Please design the small deck panel that closes the shell between two rotor guards on the left of our hoverbike. Datum: craft's centre line on the floor, x to the left, y aft, mm.

- Guards: outside radius 401.5, centred at (422, -1175) and (870, -420).
- Cowl: its edge is the line x = 612, between the guards. A strap 2 thick and 40 long is bonded under this seam, centred at y = -772, and reaches 15 under the panel.
- Skirt: its inner face leaves both guards at a tangent and, after 8 mm straights, follows a hollow of radius 260 about (1072, -1050).
- Top face, flush with the cowl: z = 557 + (138 - 115(x/1270)²)(1 - ((-500 - y)/1076.5)²).

All edges are bonded; allow 0.1 for glue at guards and skirt. It sees rotor wash, sun and a leaning hand, about 50 N, but no feet. We need five a year.

The surface is a shallow crown: over this panel it falls only from about 663 to 621 mm. That suits vacuum forming over a simple one-sided tool, which is right for five a year. I use ABS, which bonds well along the edges. Sun makes bare ABS brittle, so the outside is painted. A 3.3 mm sheet leaves 2.8 mm after forming.

The outline is routed afterwards, because every edge has to meet a neighbour. It follows both guards and the skirt with 0.1 mm for glue, and stays 0.15 mm clear of the cowl's edge. Routing a formed sheet does not hold such gaps, so the edges are dressed to fit in the bonding jig, and get a 10 mm fillet of adhesive from inside.

Where the skirt runs into a guard, the panel would taper to nothing. I cut both tips back 24 mm from the point of contact, so they end blunt, about 1 mm wide, and can be routed and handled. The small wedge left open is filled by the adhesive.

There are no flanges or screw holes: the bonded edges hold the panel, with the strap under the cowl's seam.

The part in CadQuery (millimetres):

```python
"""Left waist deck."""

import math
import cadquery as cq

TRACK = 422  # half the distance between the nose rotors, the side trusses and the skids
NOSE_Y = -1175
SIDE_X = 870
PITCH = 840  # from one side rotor to the next
BORE_R, GUARD_T, BOND = 400, 1.5, 0.1  # BOND: glue line
DECK_T = 2.8  # the decks' wall after forming
GUARD_R = BORE_R + GUARD_T
SKIRT_R = GUARD_R + BOND  # inside of the skirt
WAIST_R = 260  # hollow of the skirt behind the nose guard
WAIST_FLAT = 8
GUARDS = {"nose": (TRACK, NOSE_Y), "forward": (SIDE_X, -PITCH / 2)}
CROWN_Z, CROWN_FALL, BROW_Z = 695, 115, 557  # deck: height in the middle, fall to the side, height at the nose
NOSE_FALL_Y = -500
COWL_HALF = 612  # the cast cowl ends here and the formed decks begin
PANEL_GAP = 0.15
TIP = 48 / 2  # the tips between guard and skirt end blunt, this far along from where the skirt leaves the guard


def deck_z(x, y):
    """Height of the crowned deck."""
    nose = max(NOSE_FALL_Y - y, 0) / (NOSE_FALL_Y - NOSE_Y + GUARD_R)
    return BROW_Z + (CROWN_Z - BROW_Z - CROWN_FALL * (x / (SIDE_X + BORE_R)) ** 2) * (1 - nose**2)


def spread(first, last, count):
    return [first + (last - first) * k / count for k in range(count + 1)]


def radial(centre, radius, angle):
    a = math.radians(angle)
    return centre[0] + radius * math.cos(a), centre[1] + radius * math.sin(a)


def azimuth(start, end):
    return math.degrees(math.atan2(end[1] - start[1], end[0] - start[0]))


def waist(first, second, radius):
    """A hollow of the skirt between two guards: its centre, and the angles at which it leaves the first and meets the second."""
    a, b = GUARDS[first], GUARDS[second]
    span = math.hypot(SKIRT_R + radius, WAIST_FLAT)
    centre = radial(a, span, azimuth(a, b) - math.degrees(math.acos(math.dist(a, b) / 2 / span)))
    skew = math.degrees(math.atan2(WAIST_FLAT, SKIRT_R + radius))
    return centre, azimuth(a, centre) - skew, azimuth(b, centre) + skew


def section(y):
    """Section of the deck at y; it reaches a little past the trimmed edge."""
    top = [(x, deck_z(x, y)) for x in spread(COWL_HALF + PANEL_GAP - 10, 1010, 3)]
    under = [(x, z - DECK_T) for x, z in reversed(top)]
    return (
        cq.Workplane("XZ", origin=(0, y, 0))
        .spline(top)
        .lineTo(*under[0])
        .spline(under[1:], includeCurrent=True)
        .close()
        .val()
    )


# outline from above: between the two guards, from the cowl out to the hollow of the skirt
nose, forward = GUARDS["nose"], GUARDS["forward"]
fore, fore_from, fore_to = waist("nose", "forward", WAIST_R)
inner = COWL_HALF + PANEL_GAP
nose_corner = (inner, nose[1] + math.sqrt(SKIRT_R**2 - (inner - nose[0]) ** 2))
forward_corner = (inner, forward[1] - math.sqrt(SKIRT_R**2 - (inner - forward[0]) ** 2))

guard_tip = math.degrees(math.asin(TIP / SKIRT_R))
nose_tip, forward_tip = fore_from + guard_tip, fore_to - guard_tip
hollow_r = WAIST_R + BOND
hollow_tip = math.degrees(math.asin((TIP - WAIST_FLAT) / hollow_r))

outline = (
    cq.Workplane("XY")
    .moveTo(*nose_corner)
    .threePointArc(
        radial(nose, SKIRT_R, (azimuth(nose, nose_corner) + nose_tip) / 2),
        radial(nose, SKIRT_R, nose_tip),
    )
    .lineTo(*radial(fore, -hollow_r, fore_from - hollow_tip))
    .threePointArc(
        radial(fore, -hollow_r, (fore_from + fore_to) / 2),
        radial(fore, -hollow_r, fore_to + hollow_tip),
    )
    .lineTo(*radial(forward, SKIRT_R, forward_tip))
    .threePointArc(
        radial(forward, SKIRT_R, (azimuth(forward, forward_corner) + forward_tip) / 2),
        forward_corner,
    )
    .close()
    .extrude(1300)
)

sections = [section(y) for y in spread(-1110, -680, 6)]
result = cq.Workplane(obj=cq.Solid.makeLoft(sections)).intersect(outline)
```
